Body of a short push-pull link between a rover's rocker and its differential bar.

- At each end a turned aluminium ferrule carries a rod end. Its spigot is 9.9 mm across and 10 mm long, behind a shoulder 14 mm across.
- The two shoulders stand 82 mm apart, face to face. That sets the link's length of 150 mm between eye centres.
- Load: 1,340 N along the link, push or pull, when one wheel carries its whole side of the rover. The rod ends let the link tilt, so it sees no bending.
- Both links must come to the same 150 mm. They act 95 mm below the rockers' pivot, so if both are 1 mm out the body pitches by 0.6°; a difference between left and right turns the differential bar off centre. Fine setting is done on the rod ends' threads.
- It hangs outside the body, in dust and grit.
- Two a year.

With pure push and pull and a spigot at each end, the natural body is a plain tube. I use 12 × 1 mm in 6061-T6, sawn to 82 mm and anodised against the grit.

The 10 mm bore leaves 0.05 mm all round the spigot, a good gap for glue. The bond is π × 9.9 × 10 = 311 mm² at each end, so 1,340 N puts 4.3 MPa on it. Glue also spares the thin wall any cross hole. The wall's 34.6 mm² sees 39 MPa, and over the 150 mm between the eyes the tube would buckle only at some 7 kN, as its wall begins to yield. That is five times the load, so it isn't a concern.

The 12 mm outside stays within the 14 mm shoulder, so the tube's whole end face bears when the link pushes, and the glue is then relieved. Both tubes are cut to the same stop, which leaves only the fine setting to the threads.

CAD program (OpenSCAD, mm):

```openscad
// Link tube.

$fn = 96;

rod_end_gap = 34;
bar_y = 150;

d = 12;
wall = 1;
length = bar_y - 2 * rod_end_gap;

eps = 0.01;

module ring(inner, outer, z0, z1) {
    translate([0, 0, z0])
        difference() {
            cylinder(d = outer, h = z1 - z0);
            translate([0, 0, -eps])
                cylinder(d = inner, h = z1 - z0 + 2 * eps);
        }
}

ring(d - 2 * wall, d, 0, length);
```
